Between two air cylinders in line, this wall sits on a shoulder (height 0) where a 25 mm bore, tapered open to 25.8 mm at its mouth, widens to 28 mm, under a DIN 472 circlip whose groove starts at 3 mm and whose lugs leave 18.4 mm free. A 5.94 mm rod slides 5 mm through it, sealed by a 6 × 9 × 2 mm lip seal; a 26 × 1 mm O-ring seals the outside. The lower piston stops against it at 0.5 mm, where its 24 mm magnet reaches 0.2 mm, and the upper piston rests on it at 4.5 mm. At 8 bar it carries 470 N downward, or 393 N upward when only the lower cylinder has air; 300 a year.

The rim has to be 3 mm thick to fill the space under the circlip, but the rod's seal needs more. Its groove is 2.2 mm wide, and I want 0.9 mm of brass on each side. So the middle rises as a boss to 4.5 mm, where the upper piston rests. At 17 mm across, the boss passes inside the circlip's lugs.

Underneath, a cup 25 mm wide and 0.5 mm deep takes the lower piston's magnet and gives that piston its stop.

The outside is 27.9 mm, with a groove 1.4 mm wide down to 26.5 mm. In the 28 mm bore that squeezes the O-ring by a quarter. The narrow rim bears on about 71 mm² of the shoulder: 470 / 71 = 7 MPa.

Rim, rod bore and both grooves are turned in one chucking from C360, so the rod seal stays concentric. The 6.1 mm bore leaves guiding the rod to its bearings.

CAD program (CadQuery, mm):

```python
"""Partition."""

import cadquery as cq

EDGE, BREAK = 0.3, 0.2  # lead-in chamfer, edge break
ROD_GROOVE_D = 9
ROD_GROOVE_Z = 0.9
ROD_GROOVE_W = 2.2
WALL_GROOVE_D = 26.5
WALL_GROOVE_Z = 0.8
WALL_GROOVE_W = 1.4
SEAT_D = 28  # for the partition between the two cylinders
WALL_D, WALL_T, WALL_H, WALL_BOSS, WALL_CUP, WALL_CUP_DEPTH = SEAT_D - 0.1, 3, 4.5, 17, 25, 0.5
ROD_HOLE = 6.1


def outline(*corners):
    """A turned outline as (radius, z), from corners (diameter, z) or (diameter, z, chamfer)."""
    points = [cq.Vector(c[0] / 2, c[1]) for c in corners]
    path = []
    for k, (corner, at) in enumerate(zip(corners, points)):
        if len(corner) == 2:
            path.append(at)
        else:
            path += [at + (points[n % len(points)] - at).normalized() * corner[2] for n in (k - 1, k + 1)]
    return [(p.x, p.y) for p in path]


def half_section(*corners):
    """The half section of a turned piece, to revolve about Z."""
    return cq.Workplane("XZ").polyline(outline(*corners)).close()


def groove(d, root, z, width):
    """The four corners of a groove, from z upward."""
    return [(d, z), (root, z), (root, z + width), (d, z + width)]


wall = half_section(
    (WALL_CUP, WALL_CUP_DEPTH), (WALL_CUP, 0, BREAK), (WALL_D, 0, BREAK), *groove(WALL_D, WALL_GROOVE_D, WALL_GROOVE_Z, WALL_GROOVE_W),
    (WALL_D, WALL_T), (WALL_BOSS, WALL_T), (WALL_BOSS, WALL_H, EDGE), (ROD_HOLE, WALL_H, EDGE),
    *groove(ROD_HOLE, ROD_GROOVE_D, WALL_CUP_DEPTH + ROD_GROOVE_Z, ROD_GROOVE_W)[::-1], (ROD_HOLE, WALL_CUP_DEPTH, EDGE),
).revolve(360, (0, 0, 0), (0, 1, 0))

result = wall
```
